A hollow robot arm has a hand window through which a fitter reaches a cable clip. We need the lid for it.

The datum is the centre of the window, on a flat machined pad. The pad is 88 wide and 293 long. The window is 74 wide and 110 long. Eight M4 threads, which run right through a wall about 11 thick into the hollow where the cables lie, are at 30 either side of the centreline, at 68 and 130 above and below the middle. The lid keeps dust and fingers out. It isn't counted on to stiffen the arm, and carries no load but a push by hand. It should lie flat and look finished, as visitors see this side. The arm swings quickly, so nothing may work loose. Indoor use, 1,000 arms a year, one lid each.

With a flat pad below and no load to carry, this can be a plain plate. DC01 sheet, 2 thick, is laser cut, tumbled to take off its edges, and coated to match the arm. A moulded or pressed lid would need a tool and gain nothing.

The plate is 86 × 290 with 8 mm corners. It stays about 1 inside the pad's edge, so small errors of the casting don't leave it overhanging.

Eight Ø4.5 holes match the threads. The four inner ones lie 13 beyond the window's ends, so the screws hold the sheet down close to the opening. Low button heads suit a side that people see. The screws are 10 long, so they reach 8 into the wall and stop short of the cables. Eight screws share a plate of 0.4 kg, so the arm's swing hardly loads them. That alone doesn't keep them tight: they clamp only 2 of sheet, so they have little stretch to spare when the coating under their heads settles. They go in with medium-strength thread locker.

The model, in CadQuery:

```python
"""Arm cover."""

import cadquery as cq

CLEARANCE = {3: 3.4, 4: 4.5, 5: 5.5, 6: 6.6, 8: 9, 10: 11, 12: 13.5, 16: 18}
LID_T = 2
ARM_COVER_Z = 260
ARM_COVER_LENGTH = 290
ARM_COVER_WIDTH = 88
ARM_COVER_SCREWS = [(y, ARM_COVER_Z + z) for y in (-30, 30) for z in (-130, -68, 68, 130)]


cover = (
    cq.Workplane("XY")
    .box(ARM_COVER_WIDTH - 2, ARM_COVER_LENGTH, LID_T, centered=(True, True, False))
    .edges("|Z")
    .fillet(8)
    .pushPoints([(y, z - ARM_COVER_Z) for y, z in ARM_COVER_SCREWS])
    .circle(CLEARANCE[4] / 2)
    .cutThruAll()
)

result = cover
```
